The fixed shaft of a toy grabber claw joins the handle to the head while a rod slides along it.

Datum: handle end at y = 0, seam with the rod at z = 0, this piece at z > 0.

- Handle: half socket from y = 0 to -34, 27 mm wide to y = -2, where it fills a notch in the handle's wall, then 50 and tapering to 20 beyond y = -9, with screw seats at (±15, -12.5).
- Collar: half cup 47 mm across round the hub's 43.5 mm step, from y = -196 to its rim at -217, with screw seats at (±14, -203). The hub's eyes, 5.6 wide and 2 thick across the seam, lie between at the same places.
- All four seats take a 5.2 mm boss standing 2.6 past the seam, and 2.6 x 8 tapping screws.
- Rod: half tube, 15 outside and 12 inside, sliding 24 mm. Its 2 mm spine reaches z = 5.75. Inside, its ribs fill x = ±3.3. Two ears at its handle end, 18 mm across and 2 thick, slide in the socket 0.25 mm past the seam.
- Keep the trigger's tongue, 6.6 wide and reaching z = 5.5, on the rod's pegs. The trigger's stalk, a cross within an 11 mm circle, slides through the handle end on the bar's axis and reaches down to y = -27.5.
- Compression 100 N along the bar's axis.
- No screw point may show. 100,000 a year.

Compression decides this piece. As a plain half tube with a 1.5 mm wall, matching the rod, it has a second moment of 141 mm4. Over the 162 mm between cup and socket it would buckle at π² x 2,200 x 141 / 162² = 117 N, with the load 4.3 mm off its centroid.

Two inner ribs 1.3 mm thick therefore cross the seam into the free space beside the rod's ribs, with 0.25 mm of play to the rod's wall and 0.4 to its ribs. They bring the second moment to an estimated 457 mm4 and the buckling load to about 380 N. They also move the centroid toward the line of load, which helps to keep the seam shut.

Socket, tube and cup are one ABS moulding, parted at the seam and open on that side, so one core forms the inside with no slide. The four bosses have blind pilots. In the socket a middle rib keeps the trigger's tongue on its pegs. Thirteen pairs of suckers carry the octopus theme.

CAD program (build123d, mm):

```python
"""Stem. X across, Y along the stem from the top of the socket, Z toward its outside."""

import functools
import math
from build123d import *

WALL = 1.5
DRAFT = 1  # degrees
FINE_DRAFT = 0.6  # on ribs, bores and sliding faces
PLAY = 0.25  # a side, between pieces that slide
LEAD = 0.4  # lead-in chamfers
PILOT_D, PILOT_L = 2, 7.2
BOSS_D = 5.2
BOSS_PROUD = 2.6
GRIP_BAR = 9
SOCKET_L, SOCKET_W, SOCKET_NOSE_W, SOCKET_H, SOCKET_R = 34, 50, 20, 6.5, 10.5
SOCKET_STEP_W, SOCKET_STEP_L = 27, 2
SOCKET_RIB_FIRST, SOCKET_RIB_PITCH, SOCKET_RIB_LENGTHS, SOCKET_RIB_W, SOCKET_RIB_H = 4.5, 8, (46, 41, 31, 20), 2, 1.3
SOCKET_SCREWS = [(x, -SOCKET_RIB_FIRST - SOCKET_RIB_PITCH) for x in (-15, 15)]
RAIL_X = 8.5  # rails for the rod's ears
TRIGGER_GAP = 0.5
STALK_D = 11
STALK_L = 28
TONGUE_W = 6.6
STEM_L, BAR_D = 217, 15
BORE_R = BAR_D / 2 - WALL
STEM_RIB_X, STEM_RIB_T, STEM_RIB_FLOOR = TONGUE_W / 2 + PLAY, 1.3, 1.5
SUCKER_PITCH, SUCKER_X, SUCKER_D, SUCKER_H, DIMPLE_R, DIMPLE_DEPTH = 12, 3.8, 6.8, 0.8, 2.2, 0.6
STEM_SUCKERS = 13
STEM_SUCKER_FIRST = 45
CUP_D, CUP_RING_L, CUP_L, CUP_BLOCK_W, CUP_BLOCK_H, CUP_BULGE_R = 47, 9.5, 21, 40, 7.5, 13
CUP_RING_EDGE_R, CUP_BLOCK_EDGE_R, CUP_BLEND_R = 1, 1.6, 3
CUP_SCREW_X, CUP_SCREW_Y = 14, 14
CUP_SCREWS = [(x, CUP_SCREW_Y) for x in (-CUP_SCREW_X, CUP_SCREW_X)]
FAR = 300  # longer than any piece


def rounded(corners):
    """A polygon whose corners (x, y, radius) are rounded."""
    with BuildSketch() as shape:
        Polygon(*[corner[:2] for corner in corners], align=None)
        for x, y, radius in corners:
            if radius:
                fillet(shape.vertices().sort_by_distance((x, y, 0))[0], radius)
    return shape.sketch


def both_sides(right):
    """The corners of a right half, and their mirror image, counter-clockwise."""
    return counter_clockwise(right + [(-x, y, radius) for x, y, radius in reversed(right)])


def counter_clockwise(corners):
    """The corners in counter-clockwise order."""
    area = sum(a[0] * b[1] - b[0] * a[1] for a, b in zip(corners, corners[1:] + corners[:1]))
    return corners if area > 0 else corners[::-1]


def strip(width, y0, y1, x=0, radius=0):
    """A rectangle about x, from y0 to y1."""
    return rounded([(x - width / 2, y0, radius), (x + width / 2, y0, radius), (x + width / 2, y1, radius), (x - width / 2, y1, radius)])


def grown(sketch, amount):
    """The sketch offset outward, or inward if the amount is negative."""
    with BuildSketch() as shape:
        add(sketch)
        if amount:
            offset(amount=amount, kind=Kind.INTERSECTION)
    return shape.sketch


def drafted(sketch, start, end, angle=DRAFT):
    """The sketch drawn along Z from start to end, narrowing as it goes; a negative angle widens it."""
    way = (0, 0, math.copysign(1, end - start))
    with BuildPart() as prism:
        extrude(Pos(0, 0, start) * sketch, abs(end - start), dir=way)
        draft([face for face in prism.faces() if abs(face.normal_at().Z) < 0.5], Plane((0, 0, start), z_dir=way), angle)
    return prism.part


def cone(diameter, start, end, angle=DRAFT):
    """A round pin along Z that has its diameter at start and narrows toward end; a negative angle widens it."""
    radii = [diameter / 2, diameter / 2 - abs(end - start) * math.tan(math.radians(angle))]
    with BuildPart() as pin:
        with Locations((0, 0, (start + end) / 2)):
            Cone(*(radii if end > start else radii[::-1]), abs(end - start))
    return pin.part


def turned(corners):
    """A profile of corners (r, z, radius) revolved about Z."""
    with BuildPart() as body:
        revolve(Plane.XZ * rounded(counter_clockwise(corners)), Axis.Z)
    return body.part


def bar(radius, y0, y1):
    """A round bar along Y."""
    with BuildPart() as body:
        with BuildSketch(Plane.XZ.offset(-y1)):
            Circle(radius)
        extrude(amount=y1 - y0)
    return body.part


def arched(plan, section, angle=DRAFT):
    """What lies both over a drafted plan and under a section that runs along Y."""
    with BuildPart() as body:
        add(drafted(plan, 0, section.bounding_box().max.Y + 1, angle))
        extrude(Plane.XZ * section, FAR, both=True, mode=Mode.INTERSECT)
    return body.part


def saddle(height, radius, blend=1):
    """Section of a flat plate with a round bulge in its middle."""
    with BuildSketch() as section:
        Rectangle(FAR, 2 * height)
        Circle(radius)
        fillet([v for v in section.vertices() if abs(v.X) < radius], blend)
    return section.sketch


def eased(body, radius):
    """The half body with its sharp outside edges above the seam rounded."""
    def sharp(edge):
        middle = edge.position_at(0.5)
        normals = [face.normal_at(middle) for face in body.faces() if any(edge.is_same(e) for e in face.edges())]
        return middle.Z > 0.1 and len(normals) == 2 and normals[0].get_angle(normals[1]) > 60
    return body.fillet(radius, [edge for edge in body.edges() if sharp(edge)])


@functools.cache
def socket(inset=0, top=-SOCKET_STEP_L):
    """Half of the socket, or with an inset the room inside it."""
    plan = rounded(both_sides([(SOCKET_NOSE_W / 2, -SOCKET_L, 2), (SOCKET_W / 2, -GRIP_BAR, 2), (SOCKET_W / 2, top, 2)]))
    return arched(grown(plan, -inset), saddle(SOCKET_H - inset, SOCKET_R - inset))


@functools.cache
def socket_ribs():
    """The four cross ribs on a half of the socket."""
    with BuildPart() as ribs:
        for k, length in enumerate(SOCKET_RIB_LENGTHS):
            y = -SOCKET_RIB_FIRST - k * SOCKET_RIB_PITCH
            plan = strip(length, y - SOCKET_RIB_W / 2, y + SOCKET_RIB_W / 2, radius=0.8)
            add(arched(plan, saddle(SOCKET_H + SOCKET_RIB_H, SOCKET_R + SOCKET_RIB_H)))
    return ribs.part


def socket_rails(gap, top=-SOCKET_STEP_L):
    """Two rails for the rod's ears that end so far from the seam."""
    with BuildPart() as rails:
        for x in (-RAIL_X, RAIL_X):
            add(drafted(strip(WALL + 0.1, -SOCKET_L, 0, x), SOCKET_R, gap, FINE_DRAFT))
        add(socket(WALL / 2, top), mode=Mode.INTERSECT)
    return rails.part


@functools.cache
def cup(inset=0):
    """Half of the cup from its rim at y = 0, or with an inset the room inside it, which runs out past the rim."""
    with BuildSketch() as ring:
        Circle(CUP_D / 2 - inset)
    with BuildPart() as body:
        for plan, section in ((strip(CUP_D + 4, -4 * bool(inset), CUP_RING_L - inset), ring.sketch),
                              (strip(CUP_BLOCK_W - 2 * inset, CUP_RING_L / 2, CUP_L - inset), saddle(CUP_BLOCK_H - inset, CUP_BULGE_R - inset, CUP_BLEND_R + inset))):
            add(arched(plan, section) if inset else eased(arched(plan, section), CUP_RING_EDGE_R if section is ring.sketch else CUP_BLOCK_EDGE_R))
    return body.part


@functools.cache
def sucker_pair():
    """Two dimpled suckers side by side on the round bar, drawn along the mould's pull."""
    crown = BAR_D / 2 + SUCKER_H
    lean = math.asin(SUCKER_X / BAR_D * 2) * 0.9
    reach = crown + DIMPLE_R - DIMPLE_DEPTH
    with BuildPart() as pair:
        with Locations((-SUCKER_X, 0), (SUCKER_X, 0)):
            add(cone(SUCKER_D, 1, crown + 1, 3))
        add(bar(crown, -SUCKER_D, SUCKER_D), mode=Mode.INTERSECT)
        with Locations(*[(side * reach * math.sin(lean), 0, reach * math.cos(lean)) for side in (-1, 1)]):
            Sphere(DIMPLE_R, rotation=(90, 0, 0), mode=Mode.SUBTRACT)
    return pair.part


def pilot():
    """A screw's pilot hole along +Z from its mouth at z = 0, with a lead-in."""
    return turned([(0, 0, 0), (PILOT_D / 2 + LEAD, 0, 0), (PILOT_D / 2, LEAD, 0), (PILOT_D / 2 - 0.06, PILOT_L, 0), (0, PILOT_L, 0)])


def boss(length, diameter=BOSS_D):
    """A screw boss along +Z from its chamfered end at z = 0."""
    root = diameter / 2 + length * math.tan(math.radians(FINE_DRAFT))
    return turned([(0, 0, 0), (diameter / 2 - 0.3, 0, 0), (diameter / 2, 0.3, 0), (root, length, 0), (0, length, 0)])


def stem_ribs():
    """The stem's two inner ribs, rooted in its wall and shaped to the rod's hollow beyond the seam."""
    front, rear = -STEM_L + CUP_L - WALL + 0.3, TRIGGER_GAP - STALK_L - 1
    with BuildPart(mode=Mode.PRIVATE) as room:
        add(bar(BORE_R + WALL / 2, -STEM_L, 0))
        split(bisect_by=Plane.XY)
        add(bar(BORE_R - PLAY, -STEM_L, 0))
        add(drafted(strip(2 * BORE_R, -SOCKET_L + WALL / 2, 0), 0, SOCKET_R) & socket(WALL / 2))
    with BuildPart() as ribs:
        add(drafted(strip(STEM_RIB_T + 0.2, front, rear, STEM_RIB_X + STEM_RIB_T / 2 + 0.1), SOCKET_R, -BORE_R, FINE_DRAFT))
        add(drafted(strip(BORE_R - STEM_RIB_X, front + 0.2, -SOCKET_L + WALL / 2, (BORE_R + STEM_RIB_X + STEM_RIB_T) / 2), BORE_R, STEM_RIB_FLOOR, FINE_DRAFT))
        add(room.part, mode=Mode.INTERSECT)
        mirror(about=Plane.YZ)
    return ribs.part


with BuildPart() as stem:
    # half a round bar with its suckers
    add(bar(BAR_D / 2, -STEM_L + CUP_L - 1, -SOCKET_L + 1))
    split(bisect_by=Plane.XY)
    with Locations(*[(0, -STEM_SUCKER_FIRST - k * SUCKER_PITCH) for k in range(STEM_SUCKERS)]):
        add(sucker_pair())
    # half socket, with the step that fills the notch in the grip's inner wall
    add(eased(socket(), 0.8))
    add(socket_ribs())
    add(arched(strip(SOCKET_STEP_W, -SOCKET_STEP_L - 1.2, 0), saddle(SOCKET_H - 0.3, SOCKET_R - 0.3)))
    add(socket(WALL), mode=Mode.SUBTRACT)
    add(socket_rails(0))
    # a rib carries the hollow on through the socket, and keeps the trigger's tongue on its pegs
    with BuildPart(mode=Mode.PRIVATE) as keeper:
        add(drafted(strip(WALL, -SOCKET_L, 0), SOCKET_R, BORE_R - 1, FINE_DRAFT))
        add(socket(WALL / 2), mode=Mode.INTERSECT)
        add(bar(BORE_R, -SOCKET_L, 0), mode=Mode.SUBTRACT)
    add(keeper.part)
    # half cup round the hub's neck, and the hollow from end to end
    with Locations((0, -STEM_L)):
        add(cup())
        add(cup(WALL), mode=Mode.SUBTRACT)
    add(bar(BORE_R, -STEM_L + CUP_L - 2 * WALL, -SOCKET_L + 2 * WALL), mode=Mode.SUBTRACT)
    add(bar(STALK_D / 2 + PLAY, -GRIP_BAR, 1), mode=Mode.SUBTRACT)
    add(stem_ribs())
    # four screw bosses
    for places, floor in ((SOCKET_SCREWS, SOCKET_H), ([(x, y - STEM_L) for x, y in CUP_SCREWS], CUP_BLOCK_H)):
        with Locations(*[(x, y, -BOSS_PROUD) for x, y in places]):
            add(boss(BOSS_PROUD + floor - WALL / 2))
            add(pilot(), mode=Mode.SUBTRACT)

result = stem.part
```
